Design the drive-end shield of a 52 kg servo motor, which carries the whole motor on its machine. Measure from the mounting face and shaft axis.
- Machine: 180 j6 spigot, 4 high; four M12 screws with 24 mm washers on a 215 circle at 45°, fitted from behind.
- Housing: face at 72, 192 square with corners clipped 21; spigot 181 x 6 with a 2 mm O-ring; M8 threads on the same 215 circle.
- Steel bearing cartridge: pilot 118, from 18 to 46, drawn forward by eight M5 screws on a 90 circle. Screw heads on a 128 circle in front of its flange reach forward to 41. Behind it a brake, 146 across at most, has a plug reaching 84 from the axis at 59.
- Turning parts: a sealing ring 64 across, ending at 12, and a nut 70 across from 14 to 25.

Loads are 4.5 kN radially at the bearing, 720 N along the shaft toward the motor, and 140 N m. Provide an M8 lifting thread on top for 1,100 N. Splashed coolant; 1,500 a year.

The shield needs deep rooms on both sides and open corners for the screws, so I sand cast it in A356 with four pocket cores. Turning and milling then finish the outside and the working faces.

A 7 mm web joins the rim to the bearing hub, backed by four ribs. The hub leaves 8 mm of wall round the 118 mm bore. The room behind it opens to 176 mm, which clears the brake's plug.

Each corner pocket runs from the 12 mm flange to an 11 mm ear at the housing. Both seats are milled in to 95 mm from the axis, because the washer's edge lies at 95.5. Mounting and housing screws share one circle, so an M8 head, 13 mm across, passes through the 14 mm mounting hole.

The recess round the sealing ring is 65 mm, a gap of 0.5 mm. The lifting thread has its own cast boss, since the wall alone is too thin for 14 mm of thread.

CAD program (CadQuery, mm):

```python
"""Front shield. The shaft's axis is z, the mounting face is z = 0, the housing lies toward +z and the top toward +y."""

import math
import cadquery as cq

FRAME, CLIP = 192, 21
HALF = FRAME / 2
SPIGOT_D, SPIGOT_H = 180, 4
BOLT_CIRCLE, BOLT_HOLE = 215, 14
FLANGE_T = 12
LEAD_IN, EDGE_BREAK = 0.5, 0.4
CLEAR = {3: 3.4, 4: 4.5, 5: 5.5, 8: 9}  # clearance holes, ISO 273
PITCH = {3: 0.5, 4: 0.7, 5: 0.8, 6: 1, 8: 1.25, 12: 1.75, 50: 1.5}
CORE = {3: 2.5, 4: 3.3, 5: 4.2, 6: 5, 8: 6.8, 12: 10.2}  # tap drills
HOUSING_X = 72
EAR_T = 11
POCKET_FLOOR, POCKET_R, POCKET_STOCK = 95.5, 4, 1.5
SEAT_CUTTER_D, SEAT_CUTTER_W, SEAT_CUTTER_AT = 80, 5, 135  # the seats take a washer ISO 7089 M12, 24 across
DISH_D, DISH_X = 171, 14
PADS, PAD_ARC, PAD_H = 3, 21, 1.2  # cast chucking pads on the dish's wall
HUB_D, HUB_X = 108, 10
NOSE_D, NOSE_X = 78, 7
HUB_SCREWS, HUB_CIRCLE, HUB_SEAT_D, HUB_SEAT_X = 8, 90, 11, 11.5
DRAFT, CAST_R = 2, 3
WEB = 7
ROOM_D = 176  # at the joint with the housing
RIB_T, RIB_H, RIBS = 6, 10, 4
CARTRIDGE_X, INNER_HUB_D, HUB_END_X = 18, 134, 38  # floor, outside and end of the seat of the bearing cartridge
LIP_D = 73  # clears the lock nut
LIFT_X, LIFT_THREAD, LIFT_BOSS_W, LIFT_BOSS_R = 33, 14, 20, 75  # lifting thread M8 and its boss
REGISTER_D, REGISTER_L = 181, 6
GLAND_H = 1.55
GLAND_L = 2.6
FLINGER_D = 64
FLINGER_X = 6
FLINGER_L = 6
FLINGER_GAP = 0.5
THREAD_X = FLINGER_X + FLINGER_L
CARTRIDGE_D = 118


def polar(radius, angle):
    return radius * math.cos(math.radians(angle)), radius * math.sin(math.radians(angle))


def circle_of(diameter, count, start=0):
    return [polar(diameter / 2, start + 360 * k / count) for k in range(count)]


def lean(height, angle=DRAFT):
    return height * math.tan(math.radians(angle))


def outline(points):
    """A closed outline; a third number rounds its corner."""
    sketch = cq.Sketch().polygon([p[:2] for p in [*points, points[0]]])
    for p in points:
        if len(p) > 2:
            corner = cq.selectors.NearestToPointSelector((p[0], p[1], 0))
            sketch = sketch.reset().vertices(corner).fillet(p[2])
    return sketch.reset()


def turned(points, angle=360):
    """Radius and height, revolved about z."""
    return cq.Workplane("XZ").placeSketch(outline(points)).revolve(angle, (0, 0, 0), (0, 1, 0))


def octagon(half, top, bottom, clip):
    return [(half - clip, -bottom), (half, clip - bottom), (half, top - clip), (half - clip, top),
            (clip - half, top), (-half, top - clip), (-half, clip - bottom), (clip - half, -bottom)]


def drilled(thread, depth):
    """Depth of the full drill diameter under a thread of that depth."""
    return depth + 2.5 * PITCH[thread]


def tapped_hole(thread, depth):
    """Down from z = 0: the thread at its major diameter, then the drilled hole."""
    r, bottom = CORE[thread] / 2, drilled(thread, depth)
    return turned([(0, 0), (thread / 2, 0), (thread / 2, -depth), (r, -depth), (r, -bottom), (0, -bottom - lean(r, 20))])


FRAME_OUTLINE = octagon(HALF, HALF, HALF, CLIP)
CORNERS = circle_of(BOLT_CIRCLE, 4, 45)
HUB_HOLES = circle_of(HUB_CIRCLE, HUB_SCREWS)


def joint_recess(d, length):
    """Wall of a register with its O-ring gland, as (radius, depth) from the joint face inward."""
    r, gland = d / 2, d / 2 + GLAND_H
    return [(gland + LEAD_IN, 0), (gland, LEAD_IN), (gland, GLAND_L), (r + 0.3, GLAND_L), (r, GLAND_L + 0.3), (r, length + 0.5)]


def front_dish(stock=0):
    """The cast hollow in the flange face, with the pads on its wall."""
    mouth, deep = -SPIGOT_H - stock, DISH_X + SPIGOT_H
    top, foot = DISH_D / 2 + lean(stock), DISH_D / 2 - lean(deep)
    pad = turned([(top - PAD_H, mouth), (top + 2, mouth), (top + 2, DISH_X + 1), (foot - PAD_H - lean(1), DISH_X + 1)], PAD_ARC)
    dish = turned([(0, mouth), (top, mouth), (foot, DISH_X, CAST_R), (HUB_D / 2 + 1, DISH_X, 1.5), (HUB_D / 2, HUB_X, 1),
                   (NOSE_D / 2 + 0.3, HUB_X, 1), (NOSE_D / 2 - lean(stock, 6), NOSE_X - stock), (0, NOSE_X - stock)])
    for k in range(PADS):
        dish = dish.cut(pad.rotate((0, 0, 0), (0, 0, 1), 90 - PAD_ARC / 2 + 360 * k / PADS))
    return dish


def front_room(stock=0):
    """The cast room for the brake, with the bearing hub, its ribs and the boss of the lifting thread"""
    floor, mouth, hub_end = DISH_X + WEB, HOUSING_X + stock, HUB_END_X + stock
    room = turned([(0, hub_end), (INNER_HUB_D / 2 - lean(stock), hub_end), (INNER_HUB_D / 2 + lean(HUB_END_X - floor), floor, CAST_R),
                   (ROOM_D / 2 - lean(HOUSING_X - floor), floor, CAST_R), (ROOM_D / 2 + lean(stock), mouth), (0, mouth)])
    ribs = (
        cq.Workplane("XY", origin=(0, 0, floor - 1))
        .polarArray((INNER_HUB_D + ROOM_D) / 4, 45, 360, RIBS)
        .rect((ROOM_D - INNER_HUB_D) / 2 + 4, RIB_T)
        .extrude(RIB_H + 1, taper=DRAFT)
    )
    boss = (
        cq.Workplane("XY", origin=(0, LIFT_BOSS_R + LIFT_BOSS_W / 2, floor - 1))
        .placeSketch(cq.Sketch().rect(LIFT_BOSS_W, LIFT_BOSS_W).vertices().fillet(6))
        .extrude(LIFT_X + 9 - floor, taper=DRAFT)
    )
    return room.cut(ribs).cut(boss)


def corner_pocket(reach=30):
    """The cored pocket behind one corner of the flange, pointing along x."""
    front, back = FLANGE_T + POCKET_STOCK, HOUSING_X - EAR_T - POCKET_STOCK
    profile = outline([(POCKET_FLOOR, front, POCKET_R), (POCKET_FLOOR + reach, front), (POCKET_FLOOR + reach, back), (POCKET_FLOOR, back, POCKET_R)])
    return cq.Workplane("XZ").placeSketch(profile).extrude(50, both=True)


def front_bore():
    """Flinger recess, room for the lock nut and seat of the cartridge, as (radius, z)."""
    recess, seat, lip_x = FLINGER_D / 2 + FLINGER_GAP, CARTRIDGE_D / 2, THREAD_X + FLINGER_GAP
    return [(recess + LEAD_IN, NOSE_X), (recess, NOSE_X + LEAD_IN), (recess, lip_x), (LIP_D / 2, lip_x), (LIP_D / 2, CARTRIDGE_X),
            (seat, CARTRIDGE_X), (seat, HUB_END_X - 1), (seat + 1, HUB_END_X)]


def dish_rim():
    """The chamfer between the spigot's end and the dish, which runs out over the pads."""
    r, depth = DISH_D / 2 + EDGE_BREAK, EDGE_BREAK + PAD_H + 0.5
    return turned([(0, -SPIGOT_H), (r, -SPIGOT_H), (r - depth, depth - SPIGOT_H), (0, depth - SPIGOT_H)])


dish, room, pocket, lifting_thread = front_dish(), front_room(), corner_pocket(), tapped_hole(8, LIFT_THREAD)
spigot = turned([(0, -SPIGOT_H), (SPIGOT_D / 2 - 1, -SPIGOT_H), (SPIGOT_D / 2, 1 - SPIGOT_H), (SPIGOT_D / 2, 0), (0, 0)])
shield = (
    cq.Workplane("XY")
    .polyline(FRAME_OUTLINE)
    .close()
    .extrude(HOUSING_X)
    .faces("<Z")
    .edges()
    .chamfer(EDGE_BREAK)
    .union(spigot)
    .cut(dish)
    .cut(dish_rim())
    .cut(room)
)
for k in range(4):
    shield = shield.cut(pocket.rotate((0, 0, 0), (0, 0, 1), 45 + 90 * k))

# seats for the mounting bolts and for the shield's own screws
for z in (FLANGE_T, HOUSING_X - EAR_T - SEAT_CUTTER_W):
    seats = (
        cq.Workplane("XY", origin=(0, 0, z))
        .polarArray(SEAT_CUTTER_AT, 45, 360, 4)
        .circle(SEAT_CUTTER_D / 2)
        .extrude(SEAT_CUTTER_W)
    )
    shield = shield.cut(seats)

shield = shield.cut(turned([(0, NOSE_X), *front_bore(), (0, HUB_END_X)]))
recess = [(r, HOUSING_X - z) for r, z in joint_recess(REGISTER_D, REGISTER_L)]
shield = shield.cut(turned([(0, HOUSING_X), *recess, (0, recess[-1][1])]))

bolt_hole = turned([(0, 0), (BOLT_HOLE / 2 + EDGE_BREAK, 0), (BOLT_HOLE / 2, EDGE_BREAK), (BOLT_HOLE / 2, FLANGE_T), (0, FLANGE_T)])
for x, y in CORNERS:
    shield = shield.cut(bolt_hole.translate((x, y, 0)))
screw_holes = cq.Workplane("XY", origin=(0, 0, HOUSING_X)).pushPoints(CORNERS).circle(CLEAR[8] / 2).extrude(-EAR_T)
hub_seats = cq.Workplane("XY").pushPoints(HUB_HOLES).circle(HUB_SEAT_D / 2).extrude(HUB_SEAT_X)
hub_holes = cq.Workplane("XY").pushPoints(HUB_HOLES).circle(CLEAR[5] / 2).extrude(CARTRIDGE_X)
shield = shield.cut(screw_holes).cut(hub_seats).cut(hub_holes)
shield = shield.cut(lifting_thread.rotate((0, 0, 0), (1, 0, 0), -90).translate((0, HALF, LIFT_X)))

result = shield
```
